In a generator set the engine drives the alternator's rotor through two thin steel discs, 3 mm thick together, and this hub joins the discs to the rotor's shaft. With the discs' rear face as datum, the shaft has a seat of 55.06 mm that ends at a shoulder 51.6 mm behind, with a key 16 mm wide and 40 mm long standing 4 mm proud, and a fan begins at 55.6 mm; the discs have six 13 mm holes on a 112 mm circle and a 5 mm clamp ring on their front, and are centred by the shaft itself. The torque peaks at 196 N m at 1,500 rpm, the discs are bolted on from the front, and 200 hubs are needed a year.

The hub turns a keyed shaft end into a flat flange. It is turned from C45 bar; at 200 a year a forging would not pay for its dies.

The 55 mm bore is pressed onto the 55.06 mm seat up to the shoulder, so the hub is 51.6 mm long and stays 4 mm clear of the fan. Should the press fit slip, the key takes over: 196 / 0.0275 = 7.1 kN on 4 x 24 mm of flat flank, or 74 MPa, which C45 bears easily. The barrel is 90 mm thick and leaves 13 mm over the keyway.

The flange is 140 x 20 mm. Its six holes are tapped M12, so bolts from the front need no nuts behind it. A bolt 25 mm long passes 8 mm of ring and discs and has 17 mm of thread left. Each bolt's share of the torque is 196 / 0.056 / 6 = 580 N, which friction under the clamp ring carries.

A 4 mm fillet joins flange and barrel.

CAD program (build123d, mm):

```python
"""Coupling hub. The shaft's axis is X, with the front toward +X; the discs' rear face lies at X = -188.4."""

from math import acos, cos, radians, sin, tan
from build123d import *

ADD = Mode.ADD
CUT = Mode.SUBTRACT


def polar(r, angle, about=(0, 0)):
    return about[0] + r * cos(radians(angle)), about[1] + r * sin(radians(angle))


def circle_of(d, n, start=0, about=(0, 0)):
    return [polar(d / 2, start + k * 360 / n, about) for k in range(n)]


KEYS, KEY_PLAY = {6: (6, 2.5), 10: (8, 3), 12: (8, 3), 16: (10, 4), 18: (11, 4)}, 0.3  # DIN 6885 by width: height, and rise over the shaft
SAE_X = -225
DISC_X = SAE_X + 39.6
DISC_T = 1.5
HUB_SPOTS = circle_of(112, 6)
HUB_FLANGE_D = 140
HUB_BORE = 55
HUB_END = -240
ROTOR_FAN_BORE = 58
ROTOR_BORE = 60
HUB_X = DISC_X - 2 * DISC_T
STACK_X0 = -575
STACK_X1 = -385
ROTOR_KEYS = [(-215, HUB_BORE, 16, 40), (-272, ROTOR_FAN_BORE, 16, 40), ((STACK_X0 + STACK_X1) / 2, ROTOR_BORE, 18, 100)]  # middle, seat, width and length
WAYS = {"+X": (1, 0, 0), "-X": (-1, 0, 0), "+Y": (0, 1, 0), "-Y": (0, -1, 0), "+Z": (0, 0, 1), "-Z": (0, 0, -1)}


def across(axis, level):
    return {"X": Plane.YZ.offset(level), "Y": Plane.XZ.offset(-level), "Z": Plane.XY.offset(level)}[axis]


def rounded_path(points, radii, closed):
    """Straight lines through the points, with an arc at each corner that has a radius."""
    points, stations, edges = [Vector(*p) for p in points], [], []
    for k, (p, r) in enumerate(zip(points, radii)):
        if not r:
            stations.append([p])
            continue
        a, b = (points[k - 1] - p).normalized(), (points[(k + 1) % len(points)] - p).normalized()
        half = acos(a.dot(b)) / 2
        stations.append([p + a * (r / tan(half)), p + (a + b).normalized() * (r / sin(half) - r), p + b * (r / tan(half))])
    for k, station in enumerate(stations):
        onward = stations[(k + 1) % len(stations)][0]
        if len(station) == 3:
            edges.append(Edge.make_three_point_arc(*station))
        if (closed or k + 1 < len(stations)) and (onward - station[-1]).length > 1e-6:
            edges.append(Edge.make_line(station[-1], onward))
    return Wire(edges)


def outline(*points):
    """A closed sketch through (u, v) or (u, v, corner radius)."""
    return Face(rounded_path([p[:2] for p in points], [p[2] if len(p) > 2 else 0 for p in points], True))


def rect(u0, u1, v0, v1, r=0):
    return outline((u0, v0, r), (u1, v0, r), (u1, v1, r), (u0, v1, r))


def disc(d, at=(0, 0)):
    return Face(Wire.make_circle(d / 2, Plane((*at, 0))))


def prism(axis, start, end, *sketches, mode=ADD):
    extrude([across(axis, min(start, end)) * sketch for sketch in sketches], abs(end - start), dir=WAYS["+" + axis], mode=mode)


def holes(axis, start, end, d, spots=((0, 0),)):
    prism(axis, start, end, *[disc(d, spot) for spot in spots], mode=CUT)


def turned(axis, *profile, at=(0, 0), mode=ADD):
    """A revolve of (place along the axis, radius) or (place, radius, corner radius)."""
    origin, way = across(axis, 0).from_local_coords(at), Vector(WAYS["+" + axis])
    revolve(Plane(origin, x_dir=way, z_dir=way.cross(across(axis, 0).x_dir)) * outline(*profile), Axis(origin, way), mode=mode)


def keyed_bore(start, end, d, key_w):
    prism("X", start, end, disc(d), rect(-key_w / 2, key_w / 2, 0, d / 2 + KEYS[key_w][1] + KEY_PLAY), mode=CUT)


with BuildPart() as hub:
    turned("X", (HUB_X, 0), (HUB_X, HUB_FLANGE_D / 2), (HUB_X - 20, HUB_FLANGE_D / 2), (HUB_X - 20, 45, 4), (HUB_END, 45), (HUB_END, 0))
    keyed_bore(HUB_END, HUB_X, *ROTOR_KEYS[0][1:3])
    holes("X", HUB_X - 20, HUB_X, 12, HUB_SPOTS)

result = hub.part
```
